On a robot wrist's cross shaft, two taper roller bearings are clamped by one screw in the shaft's end. Something must carry that pull from one inner ring to the other.

- Shaft: 29.98 mm across between the bearings.
- Gap between the inner rings: 13 mm, measured from the first ring's face. A shim of 0.5 mm nominal shares the gap. It is picked at assembly to set the preload, so it can also make up small errors of length.
- Inner ring faces: about 35 mm across outside.
- Housing bore round the gap: 44 mm, still while the shaft turns. Grease must be able to pass.
- Clamping pull: up to 25 kN, steady.
- Quantity: 60 a year.

This is a short column under a steady push, so a plain steel ring is enough. I turn it from C45 bar.

Its length is 12.5 mm, the gap less the nominal shim. The shim takes up errors of length, but not faces that are out of parallel, which would tilt the inner rings. So both faces are ground after turning, parallel within 0.01 mm. The bore is 30.1 mm, which slides over the shaft with 0.12 mm of play.

The outside is 34 mm. That stays within the inner rings' faces and leaves 5 mm all round to the housing for grease. The section is π/4 × (34² − 30.1²) = 196 mm². The 0.5 mm chamfers, which keep burrs off the bearing faces, leave 96 mm² at each end. At 25 kN that is about 260 MPa, still below the yield of C45.

The part in FreeCAD (millimetres):

```python
"""Bearing spacer. With the shim, it takes the end screw's pull from one inner ring to the other. z = 0 is its end at the shim, nominally 0.5 mm past the first ring's face."""

import FreeCAD as App
import Part
from FreeCAD import Vector

J5_BEARING_Y = 76
CROSSED_ROLLER = (70, 100, 13)
CROSS_BEARING = (30, 47, 12)
SHIM = 0.5

J5_RING_Y = J5_BEARING_Y + CROSSED_ROLLER[2]
HUB_TOP = J5_RING_Y + 2
HUB_START = 54


def ring(across, thick, bore, edge=0.5):
    """A ring about z from z = 0 up; its corners are broken by edge."""
    body = Part.makeCylinder(across / 2, thick).cut(Part.makeCylinder(bore / 2, thick))
    return body.makeChamfer(edge, [e for e in body.Edges if isinstance(e.Curve, Part.Circle)])


spacer = ring(CROSS_BEARING[0] + 4, HUB_TOP - HUB_START - 2 * CROSS_BEARING[2] - SHIM, CROSS_BEARING[0] + 0.1)

result = spacer
Part.show(result)
```
